Where a drone's arm folds, three leads cross the split from one tube to the other. Each side needs a guide that keeps them from the metal edges and close to the hinge pin, and feeds the slack back as the arm opens. One design must serve both sides.

Datum: the arm's axis at the split face, x into the hinge half, z up. The hinge half has a 37 mm hole with a 1 mm chamfer at its mouth, and the arm tube ends at x = 12. The pin is vertical, at y = −31. The arm folds 115 degrees.

Two leads are 4.5 mm thick and one is 2.5, side by side in z at 4 mm pitch. Bend them no tighter than three times the larger diameter, measured at the lead's centre. A 21 x 10.4 mm plug must pass during assembly. The split faces must shut fully. 1,800 a year, in spray mist.

The bend limit shapes this part. Its mouth on the pin's side is a curve of 11.25 mm radius, so a 4.5 mm lead turns about 13.5 mm at its centre, three times its diameter. The slot is nominally 12 x 24 mm, which lets the plug through, and lies between the axis and the pin. The leads run about 21 mm from the pin, where folding draws only 43 mm of them.

The body is 36.9 mm across and ends at x = 11.5, short of the tube. Its front is sunk 0.6 mm below the split, and a small lip sits in the hole's chamfer and sets the depth. Glue holds it there, with the slot towards the pin. It is symmetrical about mid-height, so turned over it fits the other side.

Such a curve is slow to machine 1,800 times a year, so I mould it in PBT. Walls mostly of about 1.5 mm, a cored back and 1 degree of draft suit a plain two-plate mould. Behind and beside the mouth up to 5 mm is left, though, which cools slowly and may sink a little; that does the leads no harm.

ABS would be easier to mould and to glue, but under stress it can crack from the solvents and oils in some crop sprays, and the guide sits in their mist. PBT withstands them. It shrinks by nearly 2 %, though, which is about 0.7 mm across the body. The mould must allow for that closely, as the hole leaves the body only 0.1 mm of play. PBT also takes glue less readily, so the body is roughened and set in epoxy.

CAD program (CadQuery, mm):

```python
"""Lead guide, moulded in PBT, which withstands crop sprays. Lines a hinge half's way. It keeps the leads on the pin's side, leads them round three times their diameter, and feeds them back into the tube as the arm opens."""

from math import radians, sin, tan
import cadquery as cq

TUBE_BORE = 37
HINGE_SHOULDER = 12
HINGE_WAY = TUBE_BORE
WAY_CHAMFER = 1
ARM_LEAD_D = 4.5
LANE = 4
GUIDE_SLOT, GUIDE_WALL, GUIDE_SUNK, GUIDE_CORE = (12, 24), 1.5, 0.6, (10, 2.2, 4)  # the slot passes the arm's power plug; the core behind the bell mouth
FOLD = 115  # degrees that the arm folds
MOULD_DRAFT = 1


def turn(points):
    """The body of revolution of a half section about the X axis; points are (radius, x)."""
    return cq.Workplane("XY").polyline([(x, r) for r, x in points]).close().revolve(360, (0, 0), (1, 0))


def drafted_block(origin, wide, high, length):
    """A block along X that narrows by the mould's draft."""
    draft = length * tan(radians(MOULD_DRAFT))
    return (
        cq.Workplane("YZ", origin=origin)
        .rect(wide, high)
        .workplane(offset=length)
        .rect(wide - 2 * draft, high - 2 * draft)
        .loft(ruled=True)
    )


def guide_way():
    """The slot in a lead guide, with its bell mouth."""
    (wide, high), bend = GUIDE_SLOT, 2.5 * ARM_LEAD_D
    mouth = GUIDE_SUNK + bend * sin(radians(FOLD / 2))
    bell = (
        cq.Workplane("XY")
        .moveTo((GUIDE_SUNK + mouth) / 2, 1 - wide - (1 + bend / 2) / 2)
        .rect(mouth - GUIDE_SUNK, 1 + bend / 2)
        .extrude(high / 2, both=True)
        .cut(cq.Workplane("XY").moveTo(mouth, -wide - bend).circle(bend).extrude(high, both=True))
        .intersect(drafted_block((0, 0, 0), HINGE_WAY, 2 * LANE + ARM_LEAD_D + 1.5, mouth))
    )
    draft = HINGE_SHOULDER * tan(radians(MOULD_DRAFT))
    start = cq.Sketch().rect(wide + 0.5, high + 0.5).vertices().fillet(2)
    end = cq.Sketch().rect(wide + 0.5 - 2 * draft, high + 0.5 - 2 * draft).vertices().fillet(2 - draft)
    slot = (
        cq.Workplane("YZ", origin=(0, -wide / 2, 0))
        .placeSketch(start, end.moved(cq.Location(cq.Vector(0, 0, HINGE_SHOULDER))))
        .loft(ruled=True)
    )
    return bell.union(slot)


r, (wide, high), back = HINGE_WAY / 2 - 0.05, GUIDE_SLOT, HINGE_SHOULDER - 0.5
lip, floor, draft = HINGE_WAY / 2 + WAY_CHAMFER, GUIDE_SUNK + GUIDE_WALL, back * tan(radians(MOULD_DRAFT))

guide = turn([(0, GUIDE_SUNK), (lip - GUIDE_SUNK, GUIDE_SUNK), (r, lip - r), (r - draft, back - 0.4), (r - draft - 0.4, back), (0, back)])

hollow = turn([(0, floor), (r - GUIDE_WALL - draft, floor), (r - GUIDE_WALL, back), (0, back)]).cut(
    drafted_block((floor, GUIDE_WALL + draft - r, 0), 2 * r, high + 2 * (GUIDE_WALL + draft), back)
)

core_long, core_wide, core_deep = GUIDE_CORE
core_draft = core_deep * tan(radians(MOULD_DRAFT))
core = (
    cq.Workplane("YZ", origin=(back - core_deep, -wide - GUIDE_WALL - core_wide / 2, 0))
    .slot2D(core_long, core_wide, 90)
    .workplane(offset=core_deep)
    .slot2D(core_long + 2 * core_draft, core_wide + 2 * core_draft, 90)
    .loft(ruled=True)
)

result = guide.cut(hollow).cut(core).cut(guide_way())
```
